Our spray pump is driven through a closed wall by magnets, so it has no shaft seal. You are asked for that wall. It also closes the pump's casing and carries the fixed spindle on which the impeller turns.

Datum is the casing's end face, z pointing to the motor. The casing is 50 mm inside and 76 mm across, with four 4.2 mm tapping screws on a 64 mm circle. The motor's bracket bears on your part's outer side round the same screws. An O-ring of 52 x 2 seals against the casing.

The inner magnet is 24 mm across, from z 3 to 16. The outer one turns at radius 16, from z 5, with its floor at z 26. The spindle is 5 mm thick and ends at z 23.2. The impeller's bush ends at z 16.8 and needs a thrust face with 0.2 mm of play.

Pressure reaches 1.8 bar, with crop chemicals inside. Two per drone, 40,000 a year.

Between the magnets there are 4 mm in all. I leave about 1 mm of running room on each side, and the wall gets 1.8 mm. At 1.8 bar its hoop stress is 0.18 x 13.2 / 1.8 = 1.3 MPa, so stiffness and chemicals decide the material. PPS with 40% glass holds its shape in both and, unlike metal, has no eddy currents to brake the magnets.

The part is moulded as a 76 mm flange, 4 mm thick, with a cup that ends at z 25, 1 mm short of the outer magnet's floor. Its end is 2 mm thick.

Inside, a boss holds the last 6 mm of the spindle, glued into a 5.1 mm bore. The boss ends at z 17, which makes it the bush's thrust face.

The O-ring's groove is 1.5 mm deep in the flange, so the 2 mm cord is squeezed by a quarter. Four 4.5 mm holes pass the screws.

CAD program (CadQuery, mm):

```python
"""Pump cup. Shuts the casing and parts the wet magnet from the dry one; it holds the spindle and the O-ring."""

from math import radians, tan
import cadquery as cq

DRAFT = 1  # degrees, in the screw holes; the cup's walls lean by about 0.8, as their radii give it
WALL_ROUND = 1.2
CLEAR = {3: 3.4, 4: 4.5, 5: 5.5, 6: 6.6}  # clearance holes
SPINDLE_SEAT = 5.1
PUMP_FLANGE = 76
PUMP_CIRCLE = 64
CUP_END = 25


def lean(length, angle=DRAFT):
    return abs(length) * tan(radians(angle))


def outline(points):
    """A polygon; a third number rounds that corner."""
    s = cq.Sketch().polygon([p[:2] for p in points + points[:1]])
    for p in points:
        if len(p) > 2:
            corner = cq.selectors.NearestToPointSelector((p[0], p[1], 0))
            s = s.reset().vertices(corner).fillet(p[2])
    return s.reset()


def turned(profile):
    """Revolves a profile of (radius, z) about the Z axis."""
    return cq.Workplane("XZ").placeSketch(outline(profile)).revolve(360, (0, 0, 0), (0, 1, 0))


cup = turned([(13.2, 0), (PUMP_FLANGE / 2, 0), (PUMP_FLANGE / 2 - 0.1, 4), (15, 4, WALL_ROUND), (14.7, CUP_END, 2), (0, CUP_END), (0, CUP_END - 1.8), (SPINDLE_SEAT / 2, CUP_END - 1.8),
              (SPINDLE_SEAT / 2, 17), (4.5, 17), (4.7, CUP_END - 2, WALL_ROUND), (12.9, CUP_END - 2, WALL_ROUND)])
groove = turned([(25.6, 0), (25.7, 1.5, 0.4), (28.3, 1.5, 0.4), (28.4, 0)])
screw_holes = (
    cq.Workplane("XY")
    .polarArray(PUMP_CIRCLE / 2, 0, 360, 4)
    .circle(CLEAR[4] / 2 + lean(4))
    .extrude(4, taper=DRAFT)
)

result = cup.cut(groove).cut(screw_holes)
```
